A plastic clamp disc on our gripper would creep under its screws, so it needs a stiffener inside. The disc is moulded round this piece.

Datum: the centre of the disc flange's underside. The flange is 23.6 mm across and 4.7 mm thick, and wants about 1 mm of plastic or more over the stiffener's rim and top. The underside rests on a plastic arm round a hole that is 17.6 mm wide at its edge. The stiffener should bear there directly. Two M4 screws pass through at 5 mm either side of the centre, and press from above with 750 N each, or 1,750 N if overtightened. Below the flange, plastic must also fill a pivot 16.8 mm across, and stay joined to the rest.

The load is permanent, indoors, at up to 50 °C. Order quantity is 4,000 a year.

The piece is a short beam across a hole, loaded by two screws. A flat disc does that, cut by laser from S355 sheet, then tumbled and zinc plated.

At 21 mm across it overlaps the hole's edge by 1.7 mm all round and leaves 1.3 mm of plastic at the rim. At 3.42 mm thick it leaves 1.3 mm on top.

The screws have 4.3 mm holes. Two more holes, 3.6 mm wide and 10.5 mm apart, lie on the line square to the screws. The melt runs through them to the pivot, and keys the plate.

Those holes set the weakest section: 21 − 7.2 = 13.8 mm wide, or 26.9 mm³. With 4.65 mm from screw to support, 750 N gives 130 MPa and 1,750 N gives 302 MPa, still below the yield of 355 MPa.

The part in FreeCAD (millimetres):

```python
"""Clamp plate. Z = 0 is the face whose rim bears on the arm."""

import FreeCAD as App
import Part
from FreeCAD import Vector

SLOT_PITCH = 10
PLATE_D, PLATE_T = 21, 3.42
PLATE_HOLE_D, PLATE_HOLE_PITCH = 3.6, 10.5  # the melt runs through them to the spigot, and keys the plate
M4_CLOSE = 4.3
SCREW_SPOTS = [(-SLOT_PITCH / 2, 0), (SLOT_PITCH / 2, 0)]

plate = Part.makeCylinder(PLATE_D / 2, PLATE_T)
holes = [Part.makeCylinder(M4_CLOSE / 2, PLATE_T + 2, Vector(x, y, -1)) for x, y in SCREW_SPOTS]
holes += [
    Part.makeCylinder(PLATE_HOLE_D / 2, PLATE_T + 2, Vector(0, y, -1))
    for y in (-PLATE_HOLE_PITCH / 2, PLATE_HOLE_PITCH / 2)
]
plate = plate.cut(holes)

result = plate
Part.show(result)
```
